The 10 L tank of a spraying drone drains through a threaded neck, which is a separate piece joined permanently to the tank. The tank is HDPE.

Datum: the flat underside of the tank's sump, measured downward.
- Tank: 3 mm wall, with a 25 mm hole.
- Cap: female thread 40 × 2 mm, 12.5 mm deep inside.
- Strainer: a 19 mm thimble that stands up through the neck into the tank. Its flange, 29.5 mm across and 1.6 mm thick, lies between the neck's rim and the cap's floor.
- O-ring, 30 mm bore and 2 mm cord, round that flange, sealing on the same rim.

The cap is taken off by hand to clean the strainer after each day's work, and must not touch the tank before it seals. Pesticide and fertiliser stand in the neck. Pressure is only the liquid's own head. 400 a year.

A permanent, tight joint to an HDPE tank means welding, and HDPE welds well only to itself, so the neck is HDPE too. It is round all over, which allows spin welding. At 400 a year I turn it from bar and pay for no mould.

A pilot centres it in the wall's hole. At 25 mm across it would be just as wide as the hole, and would bind and melt there when the neck spins. So it is 24.6 mm across, which leaves 0.2 mm all round. A flat shoulder, 37.2 mm across, meets the tank.

The cap reaches 12.5 − 1.6 = 10.9 mm past the rim. I make the neck 12 mm high once welded, so the cap stays 1.1 mm clear of the tank. The weld takes about 0.5 mm. Without stock for it, 0.6 mm would be left, and the bead that the weld squeezes out can fill that. So I turn the shoulder 12.5 mm from the rim, with 2.5 mm of pilot beyond it, and have the outer bead trimmed flush with the tank before the cap goes on. The thread starts 10 mm from the rim, which is 2.5 mm from the shoulder as turned and 2 mm from the tank once welded.

The 21 mm bore passes the strainer with 1 mm all round and flares to 25 mm at the mouth. That leaves a flat rim from 25 to 37.2 mm. The strainer's flange rests on its inner part, and the O-ring, from 30 to 34 mm, seals on the rest.

The model, in build123d:

```python
"""Outlet neck."""

import math
from build123d import *

TANK_WALL = 3
SUMP_Z = 149
OUTLET_NECK_D = 40
OUTLET_Z = 137
OUTLET_MOUTH = 21
OUTLET_PITCH = 2
NECK_FOOT = 2
NECK_PILOT = 2
PILOT_PLAY = 0.2  # all round, so that the pilot spins freely in the tank's hole
WELD_STOCK = 0.5  # melts away at the shoulder in the spin weld
NECK_FLARE = 2
X = Vector(1, 0, 0)
Y = Vector(0, 1, 0)


def outline(corners):
    """A face through corners (u, v) or (u, v, radius)."""
    turning = sum(a[0] * b[1] - a[1] * b[0] for a, b in zip(corners, [*corners[1:], corners[0]]))
    with BuildSketch() as sketch:
        Polygon(*[c[:2] for c in (corners if turning > 0 else corners[::-1])], align=None)
        for radius in sorted({c[2] for c in corners if len(c) > 2 and c[2]}):
            fillet([v for v in sketch.vertices() if any(c[2:] == (radius,) and math.dist(c[:2], (v.X, v.Y)) < 1e-4 for c in corners)], radius)
    return sketch.sketch


OUTLET_NECK = (OUTLET_NECK_D, OUTLET_PITCH, SUMP_Z - OUTLET_Z, OUTLET_MOUTH)


def neck_section(d, pitch, height, mouth):
    """Rim, thread, foot, pilot and bore; z = 0 at the sump's underside once the neck is welded on, and +z points down."""
    r, bore, root = d / 2, mouth / 2, d / 2 - 0.7 * pitch
    pilot = bore + NECK_PILOT - PILOT_PLAY
    return [(root, height), (r, height - 0.7 * pitch), (r, NECK_FOOT), (root, NECK_FOOT), (root, -WELD_STOCK), (pilot, -WELD_STOCK), (pilot, -TANK_WALL),
            (bore, -TANK_WALL), (bore, height - NECK_FLARE), (bore + NECK_FLARE, height)]


corners = neck_section(*OUTLET_NECK)
axis = Axis.Z

across = X if abs(axis.direction.X) < 0.5 else Y
with BuildPart() as part:
    revolve(Plane(axis.position, x_dir=across, z_dir=across.cross(axis.direction)) * outline(corners), axis)

result = part.part
```
